This enclosure forms the hand-held reading head of a depth gauge and takes a thumb push of up to 100 N along its length. Positions run from the rear end, middle and top of the steel slider beneath it: a 40.3 × 25.8 × 1 mm board starts at 2.4 mm; 1.4 mm screws enter at 4.5, 22.3 and 39.5 mm, 10.7 mm either side, and at 52.9 mm, 10.4 mm either side; a 40.4 × 16.4 × 2.8 mm display and its 41.8 × 17.2 × 1 mm window centre on 23.2 mm; and four oval keys, 6.1 × 2.8 mm, sit at 14.3 and 30.3 mm, 10.9 mm either side. A 12.5 × 2.5 mm coin cell at 53 mm, its top at 7.4 mm, loads from above under a 16.3 mm wide sliding lid, and beyond 45 mm a fixed base passes below at 1.8 mm height. A separate 1 mm cell floor, its underside at 2.1 mm, closes the battery end from 42.8 mm on and is held by the screws at 52.9 mm. Two spring contacts, 2 mm wide, run from the board over this floor to the cell, one on the middle and one 3 mm to the thumb's side. A felt wiper, 12.4 × 1.5 mm, sits under the rear wall from 0.9 mm, centred 0.5 mm to the thumb's side. The enclosure must end before 62.5 mm; 4,000 a year, in dry dusty shops.

So many seats in one light piece suit injection-moulded ABS at 4,000 a year. Walls have 1° of draft, and the mould parts along the stepped rim.

The roof's underside is at 6.4 mm. Ribs frame the display, and 3.2 mm bosses tied to the walls take the screws. The window lies in a recess with its floor at 7.7 mm, below the arched top, which protects it from scratches.

From 44.5 mm the underside ramps up to 2.1 mm, so the battery end clears the base by 0.3 mm. The end wall finishes just inside the 62.5 mm limit.

A bulge of about 5 mm on one side gives the thumb a face to push. The cell's well is 12.7 mm wide, with a scoop beside it for a fingernail. The lid runs in a dovetail open at the end, which needs the mould's one slide; a pocket catches its barb. The screws' hold in ABS under 100 N is to be tested.

The part in FreeCAD (millimetres):

```python
"""Housing."""

import math
import FreeCAD as App
import Part
from FreeCAD import Vector

BEAM_T = 4
SCALE_W = 12.4
BASE_L = 77.5
BASE_TOP = 6
HEAD_Y = 0.5
SENSOR_GAP = 0.2
RAIL_H = BEAM_T + SENSOR_GAP
SLIDER_L = 43.2
SLIDER_W = 27
SCREW_Y = 10.7
CASE_SCREWS = [(x, y) for x in (4.5, 39.5) for y in (-SCREW_Y, SCREW_Y)]
BOARD_SCREWS = [(22.3, y) for y in (-SCREW_Y, SCREW_Y)]
CONTACT_W = 2
MINUS_Y = -3
CORNERS = [(0, 15.6, 3), (57.6, 14.5, 2.2), (62.3, -13.2, 2.2), (46.6, -19.6, 5), (39.8, -14, 10), (0, -16.6, 3)]
BOWS = [(38, 14.1), (61.2, -0.5), (55, -17), None, (21, -14.1), None]
CROWN_R, CASE_EDGE, DRAFT = 100, 1.2, 1
SLOPE = math.tan(math.radians(DRAFT))
CASE_H = 9.2
WALL, CEILING, BOSS_D, PILOT_D, PILOT_H = 1.2, 6.4, 3.2, 1.1, 4.7
STEP_X, STEP_RAMP, STEP_Z = 44.5, 3.5, BASE_TOP - RAIL_H + 0.3
BAY_X, BAY_T, BAY_PLAY, BAY_SCREW_Y, BAY_BOSS_H, BAY_PILOT_H = 42.8, 1, 0.2, 10.4, 2.2, 3.5
VIEW_X, VIEW_L, VIEW_W, VIEW_R = 23.2, 38.2, 12.6, 1.5
WINDOW_L, WINDOW_W = 41.8, 17.2
WINDOW_Z = 7.7
WINDOW_PLAY = 0.2
KEY_PLAY = 0.15
FIT = 0.1  # play a side at moulded seats
KEYS = {"Unit": (14.3, 10.9), "Hold": (30.3, 10.9), "Power": (14.3, -10.9), "Zero": (30.3, -10.9)}
KEY_L = 6.1
KEY_W = 2.8
LID_X, LID_W, LID_R, LID_Z = 46.6, 16.3, 2, 7.4
TONGUE_W, TONGUE_H, TONGUE_LAND = 0.6, 0.7, 0.4
BARB_X = 59.6
BARB_Y = -3
BARB_L = 1.2
BARB_W = 3
LID_T = 1
BOARD_X, BOARD_W, BOARD_T = 2.4, 25.8, 1
LCD_L = 40.4
LCD_W = 16.4
FRAME_T = 1
FRAME_H = 3
WIPER_L = 1.5
WIPER_W = SCALE_W
WIPERS = [(x, -HEAD_Y) for x in (BOARD_X - WIPER_L / 2, BAY_X + WIPER_L / 2)]
CELL_X = 52.9
CELL_D = 12.5
SCOOP_AT, SCOOP_ANGLE, SCOOP_R, SCOOP_H = 4.9, 45, 3, 2.5  # for a fingernail
NOTCH_X, NOTCH_L, NOTCH_TOP = 45.3, 4, 8.1  # room for both contacts, and for the stub of the lid's gate
BAY_SCREWS = [(CELL_X, y) for y in (-BAY_SCREW_Y, BAY_SCREW_Y)]
DOWN = Vector(0, 0, -1)


def rectangle(length, width, at):
    """Corners of a rectangle, from the middle of its left side."""
    return [at + Vector(x, y, 0) for x, y in ((0, -width / 2), (length, -width / 2), (length, width / 2), (0, width / 2))]


def rounded(points, radius):
    """Outline at a distance round two or more points, which run anticlockwise."""
    edges = []
    for a, b, c in zip(points, points[1:] + points[:1], points[2:] + points[:2]):
        before, after = (b - a).normalize(), (c - b).normalize()
        start, end = [Vector(way.y, -way.x, 0) * radius for way in (before, after)]
        edges.append(Part.LineSegment(a + start, b + start).toShape())
        edges.append(Part.Arc(b + start, b + (before - after).normalize() * radius, b + end).toShape())
    return Part.Wire(edges)


def rounded_rectangle(length, width, radius, at):
    return rounded(rectangle(length - 2 * radius, width - 2 * radius, at + Vector(radius, 0, 0)), radius)


def drafted_box(length, width, height, at):
    """Box that narrows away from its foot, up or down."""
    inset = abs(height) * SLOPE
    foot = rectangle(length, width, at)
    top = rectangle(length - 2 * inset, width - 2 * inset, at + Vector(inset, 0, height))
    return Part.makeLoft([Part.makePolygon(points + points[:1]) for points in (foot, top)], True, True)


def drafted_slot(a, b, radius, height):
    """Slot form round two points that narrows away from its foot, up or down."""
    rise = Vector(0, 0, height)
    foot = rounded([a, b], radius)
    top = rounded([a + rise, b + rise], radius - abs(height) * SLOPE)
    return Part.makeLoft([foot, top], True, True)


def inwards(side, point):
    """How far a point lies inside one side of the case, and the direction inwards."""
    start, bow, end = side
    if bow is None:
        way = Vector(start.y - end.y, end.x - start.x, 0).normalize()
        return (point - start).dot(way), way
    circle = Part.Circle(start, bow, end)
    bulge = 1 if (bow - start).cross(end - bow).z > 0 else -1
    arm = circle.Center - point
    return bulge * (circle.Radius - arm.Length), arm * (bulge / arm.Length)


def case_outline(inset, z):
    corners = CORNERS[::-1]
    ends = [Vector(x, y, z) for x, y, _ in corners]
    bows = [Vector(bow[0], bow[1], z) if bow else None for bow in reversed(BOWS)]
    sides = list(zip(ends[-1:] + ends[:-1], bows, ends))

    arcs = []
    for side, following, corner in zip(sides, sides[1:] + sides[:1], corners):
        # the arc's centre lies at the same distance from both sides
        centre = side[2]
        for _ in range(20):
            depth_1, way_1 = inwards(side, centre)
            depth_2, way_2 = inwards(following, centre)
            turn = way_1.x * way_2.y - way_1.y * way_2.x
            radius = math.copysign(corner[2], turn)  # negative in a hollow corner
            miss_1, miss_2 = radius - depth_1, radius - depth_2
            centre = centre + Vector(
                (miss_1 * way_2.y - miss_2 * way_1.y) / turn,
                (miss_2 * way_1.x - miss_1 * way_2.x) / turn,
                0,
            )
        arcs.append([centre - way * (radius - inset) for way in (way_1, (way_1 + way_2).normalize(), way_2)])

    edges = []
    for side, last, arc in zip(sides, arcs[-1:] + arcs[:-1], arcs):
        bow = side[1]
        if bow is None:
            edges.append(Part.LineSegment(last[2], arc[0]).toShape())
        else:
            edges.append(Part.Arc(last[2], bow + inwards(side, bow)[1] * inset, arc[0]).toShape())
        edges.append(Part.Arc(*arc).toShape())
    return Part.Wire(edges)


def case_form(inset, height):
    """The case's outline, raised with draft."""
    return Part.makeLoft([case_outline(inset, 0), case_outline(inset + height * SLOPE, height)], True, True)


def case_body():
    """Housing and lid as one solid form."""
    crown = Part.makeCylinder(CROWN_R, 2 * CROWN_R)
    crown.Placement = App.Placement(Vector(-CROWN_R, 0, CASE_H - CROWN_R), App.Rotation(Vector(0, 1, 0), 90))
    body = case_form(0, CASE_H + 1).common(crown).Solids[0]
    top = max(body.Faces, key=lambda face: face.CenterOfMass.z)
    return body.makeFillet(CASE_EDGE, top.Edges)


def case_room():
    """The board's room and the cell bay, before bosses and ribs. The slider closes the one, the cell floor the other."""
    board = drafted_box(CELL_X - BOARD_X + 2 * FIT, BOARD_W + 2 * FIT, CEILING, Vector(BOARD_X - FIT, 0, 0))
    end = drafted_box(SLIDER_L, 2 * SLIDER_W, CEILING, Vector(BAY_X - 2 * BAY_PLAY, 0, 0))
    # the inside of the housing's end and thumb rest
    bay = case_form(WALL, CEILING).common(end)
    return board.fuse(bay).removeSplitter()


def case_step():
    """The room that the base takes under the head at full depth."""
    side = [(0, 0), (SLIDER_L, 0), (SLIDER_L, STEP_Z), (STEP_RAMP, STEP_Z), (0, 0)]
    outline = Part.makePolygon([Vector(STEP_X + x, -BASE_L / 2, z) for x, z in side])
    return Part.Face(outline).extrude(Vector(0, BASE_L, 0))


def case_pockets():
    """The first wiper's seat, and notches for the contacts in the cell's collar and the glass's frame."""
    x, y = WIPERS[0]
    seat = Part.makeBox(WIPER_L, WIPER_W, BOARD_T, Vector(x - WIPER_L / 2, y - WIPER_W / 2, 0))
    collar_notch = drafted_box(
        NOTCH_L, CONTACT_W + 1 - MINUS_Y, NOTCH_TOP - STEP_Z, Vector(NOTCH_X, MINUS_Y / 2, STEP_Z)
    )
    frame_notch = Part.makeBox(
        NOTCH_X - BAY_X, CONTACT_W + 1, STEP_Z + BAY_T + 1, Vector(BAY_X, -(CONTACT_W + 1) / 2, 0)
    )
    return seat.multiFuse([collar_notch, frame_notch])


def cell_well():
    """The cell's well, with a scoop for a fingernail and a catch for the lid's barb."""
    depth = LID_Z - CEILING + FRAME_H
    radius = CELL_D / 2 + FIT
    well = Part.makeCone(radius + depth * SLOPE, radius, depth, Vector(CELL_X, 0, LID_Z), DOWN)
    angle = math.radians(SCOOP_ANGLE)
    scoop = Part.makeCone(
        SCOOP_R,
        SCOOP_R - SCOOP_H * SLOPE,
        SCOOP_H,
        Vector(CELL_X + SCOOP_AT * math.cos(angle), SCOOP_AT * math.sin(angle), LID_Z),
        DOWN,
    )
    catch = Part.makeBox(
        BARB_X + BARB_L / 2 - CELL_X, BARB_W + 1, LID_T, Vector(CELL_X, BARB_Y - (BARB_W + 1) / 2, LID_Z - LID_T)
    )
    return well.multiFuse([scoop, catch])


def lid_seat(play):
    """The lid's plan and its dovetail tongues, running out past the housing's end."""
    edge, tip = LID_W / 2 + play, LID_W / 2 + TONGUE_W + play
    side = [(tip, LID_Z), (tip, LID_Z + TONGUE_LAND + play), (edge, LID_Z + TONGUE_H + play)]
    outline = rounded_rectangle(SLIDER_L, 2 * edge, LID_R + play, Vector(LID_X - play, 0, LID_Z))
    plan = Part.Face(outline).extrude(Vector(0, 0, CASE_H))
    section = side + [(-y, z) for y, z in reversed(side)] + side[:1]
    tongues = Part.Face(Part.makePolygon([Vector(LID_X + LID_R, y, z) for y, z in section]))
    return plan.fuse(tongues.extrude(Vector(SLIDER_L, 0, 0)))


def pilots(screws, z, height):
    return [Part.makeCone(PILOT_D / 2 + 0.03, PILOT_D / 2 - 0.03, height, Vector(x, y, z)) for x, y in screws]


# bosses, joined to the wall
inner = [
    drafted_slot(Vector(x, y, CEILING), Vector(x, 2 * y, CEILING), BOSS_D / 2, -(CEILING - BOARD_T))
    for x, y in CASE_SCREWS + BOARD_SCREWS
]
bay_boss_l = CEILING - STEP_Z - BAY_BOSS_H
for x, y in BAY_SCREWS:
    boss = Part.makeCone(BOSS_D / 2, BOSS_D / 2 - bay_boss_l * SLOPE, bay_boss_l, Vector(x, y, CEILING), DOWN)
    # turned so that the seam lies within the rib
    boss.rotate(Vector(x, y, 0), Vector(0, 0, 1), math.copysign(90, -y))
    inner.append(boss)
for side in (-1, 1):
    rib_at = Vector(CELL_X - FRAME_T / 2, side * (BAY_SCREW_Y + SCREW_Y / 2), CEILING)
    inner.append(drafted_box(FRAME_T, SCREW_Y, -bay_boss_l, rib_at))

# frame round the glass
inner.append(
    drafted_box(
        VIEW_X + LCD_L / 2 + FIT + FRAME_T, LCD_W + 2 * (FIT + FRAME_T), -FRAME_H, Vector(0, 0, CEILING)
    )
)
flare = FRAME_H * SLOPE
glass_l = LCD_L + 2 * (FIT + flare)
glass = drafted_box(
    glass_l, LCD_W + 2 * (FIT + flare), FRAME_H, Vector(VIEW_X - glass_l / 2, 0, CEILING - FRAME_H)
)
inner = inner[0].multiFuse(inner[1:]).cut(glass)

# collar round the cell
collar_d = CELL_D + 2 * (FIT + FRAME_T)
inner = inner.fuse(
    drafted_slot(Vector(CELL_X, 0, CEILING), Vector(CELL_X + CELL_D, 0, CEILING), collar_d / 2, -FRAME_H)
).removeSplitter()

housing = (
    case_body()
    .cut(case_room().cut(inner))
    .cut(case_step())
    .cut(case_pockets())
    .cut(cell_well())
    .cut(lid_seat(FIT))
)

# window, flared towards the top
window_h = CASE_H + 1 - WINDOW_Z
window_flare = window_h * math.tan(math.radians(10))
window_foot, window_top = (
    rounded_rectangle(
        WINDOW_L + 2 * play, WINDOW_W + 2 * play, VIEW_R + play, Vector(VIEW_X - WINDOW_L / 2 - play, 0, z)
    )
    for play, z in ((WINDOW_PLAY, WINDOW_Z), (WINDOW_PLAY + window_flare, WINDOW_Z + window_h))
)
housing = housing.cut(Part.makeLoft([window_foot, window_top], True, True))

# view and keys
view = rounded_rectangle(VIEW_L, VIEW_W, VIEW_R, Vector(VIEW_X - VIEW_L / 2, 0, CEILING))
housing = housing.cut(Part.Face(view).extrude(Vector(0, 0, CASE_H)))
for x, y in KEYS.values():
    key = Part.Ellipse(Vector(x, y, CEILING), KEY_L / 2 + KEY_PLAY, KEY_W / 2 + KEY_PLAY)
    housing = housing.cut(Part.Face(Part.Wire([key.toShape()])).extrude(Vector(0, 0, CASE_H)))

for pilot in pilots(CASE_SCREWS + BOARD_SCREWS, BOARD_T, PILOT_H):
    housing = housing.cut(pilot)
for pilot in pilots(BAY_SCREWS, STEP_Z + BAY_BOSS_H, BAY_PILOT_H):
    housing = housing.cut(pilot)

result = housing.removeSplitter()
Part.show(result)
```
